When a robot's bumper is pushed in, two microswitches must open. Design the link between bumper and switch; 300 a year, left and right.

Datum: the bumper boss's rear face, on the axis of its guide pin. The pin is a shoulder screw, M6 with an 8 mm shoulder, and clamps the link to the boss. Bumper and link travel 8 mm backward.

A guide bar lies from 9.5 to 41.5 behind the boss face, its top 11 above the axis. Its front face ends the travel, pressing on the link with up to 290 N if one side takes the robot's whole push. On the bar sits the switch, whose screw heads reach 19.2 above the axis.

At rest the link holds the switch lever from behind, at a point 44.7 back, 14.2 up and 8.5 outboard, adjustable by 2 mm. The floor plate lies 9 below the axis. Dry.

The lever must be released as the bumper moves back, so the link has to reach over the switch and hold it from behind. A hook of 1.5 mm galvanised sheet, laser-cut with two bends, does it.

The thickness is set by the travel: 9.5 to the guide bar less 1.5 leaves 8. The foot, with a 6.2 hole for the pin, lies flat on the boss and takes the end stop, squeezed between boss and bar. It ends 7.5 below the axis, 1.5 above the floor plate.

The arm's underside runs 21.2 above the axis, 2 over the switch's screw heads. Its end folds down 48.5 behind the boss. There an M3 thread takes a set screw with a lock nut, which gives the adjustment.

I put threads at both ±8.5. The same piece then serves left and right, and 26 mm of width holds both.

The model, in CadQuery:

```python
"""Switch flag. Clamped under a bumper pin's shoulder, it reaches over the switch and holds the lever from behind; z runs along the pin."""

import cadquery as cq

BUMPER_PIN_Z = 85
GUIDE_H = 20
FLAG_T, FLAG_W, FLAG_L, FLAG_H, FLAG_SCREW_X = 1.5, 26, 50, 22, 8.5
SWITCH_T = 6.4
CASTOR_H = 70
CHASSIS_T = 6
CHASSIS_TOP = CASTOR_H + CHASSIS_T
SWITCH_Z = CHASSIS_TOP + GUIDE_H + SWITCH_T / 2

FLAG_TAPS = [(side * FLAG_SCREW_X, SWITCH_Z - BUMPER_PIN_Z) for side in (-1, 1)]

t = FLAG_T
inner, outer = FLAG_H - t / 2, FLAG_H + t / 2

flag = (
    cq.Workplane("YZ")
    .polyline([
        (-7.5, 0), (outer, 0), (outer, FLAG_L), (9, FLAG_L),
        (9, FLAG_L - t), (inner, FLAG_L - t), (inner, t), (-7.5, t),
    ])
    .close()
    .extrude(FLAG_W / 2, both=True)
)

# The sheet is bent at an inside radius of t
flag = flag.edges(cq.selectors.BoxSelector((-1, inner - 0.1, t - 0.1), (1, inner + 0.1, t + 0.1))
                  + cq.selectors.BoxSelector((-1, inner - 0.1, FLAG_L - t - 0.1), (1, inner + 0.1, FLAG_L - t + 0.1))).fillet(t)
flag = flag.faces(">Y").edges("|X").fillet(2 * t)

pin_hole = cq.Workplane("XY").circle(3.1).extrude(2 * t, both=True)
taps = cq.Workplane("XY", origin=(0, 0, FLAG_L)).pushPoints(FLAG_TAPS).circle(1.5).extrude(-t)

result = flag.cut(pin_hole).cut(taps)
```
